We need 400 a year of a small ring that keeps a magnetic pole ring away from a ball bearing in a vacuum feedthrough. Each unit has two, one outside each pole; both should be the same piece.

The bearing's outer ring spans 101 to 110 mm in diameter with 1 mm corners; touch nothing inside 101 mm. At the rear, a wave spring of 103.5 × 109.5 mm lies between it and your ring. The pole's flat face, 109.6 mm across, lies on the other side. Both sit in a housing bore of 110.015 mm, which also centres your ring. Up to 4 mm of length is free.

The front ring passes 880 N from pole to bearing and stands in high vacuum. An O-ring round the pole closes the space at the bore, so gas there needs a way inward. Field from the pole should not reach the bearing through your piece.

A magnetic ring would lead the field straight into the bearing, so this is 304, turned from tube with both faces ground parallel.

It is 3 mm thick, which leaves 3 mm of nonmagnetic gap between pole and bearing. The bore of 103 mm stands 1 mm clear of the outer ring's inner edge, so it cannot touch the shield. The outside of 109.9 mm drops into the housing with 0.115 mm of play, enough to centre a piece that has no running fit.

Against the bearing it touches from 103 to 108 mm, where the corner radius begins. That is 830 mm², so 880 N gives 1.1 MPa.

With both faces pressed tight, gas round the outside would be shut in. Three radial holes of 1.2 mm at mid-thickness let it out to the bore side. The ring is symmetrical, so it fits either way round and in either place.

The part in build123d (millimetres):

```python
"""Spacer."""

from build123d import *

BEARING_D = 110
ABUTMENT_D = 103  # the ring's bore, clear of the bearing's shield
VENTS = 3
SPACER_VENT_D = 1.2
SPACER_D, SPACER_W = BEARING_D - 0.1, 3


def band(inner, outer, start, end, mode=Mode.ADD):
    """Sketches a ring's half section, between two diameters and two stations."""
    with Locations((inner / 2, start)):
        Rectangle((outer - inner) / 2, end - start, align=Align.MIN, mode=mode)


def radial(diameter, station, count, start=0):
    """Even places round a diameter, each with its z axis outward."""
    return [spot * Location((0, 0, station), (0, 90, 0)) for spot in PolarLocations(diameter / 2, count, start)]


vents = radial(SPACER_D, SPACER_W / 2, VENTS)
with BuildPart() as spacer:
    with BuildSketch(Plane.XZ):
        band(ABUTMENT_D, SPACER_D, 0, SPACER_W)
    revolve(axis=Axis.Z)
    with Locations(vents):
        Hole(SPACER_VENT_D / 2, SPACER_D - ABUTMENT_D)

result = spacer.part
```
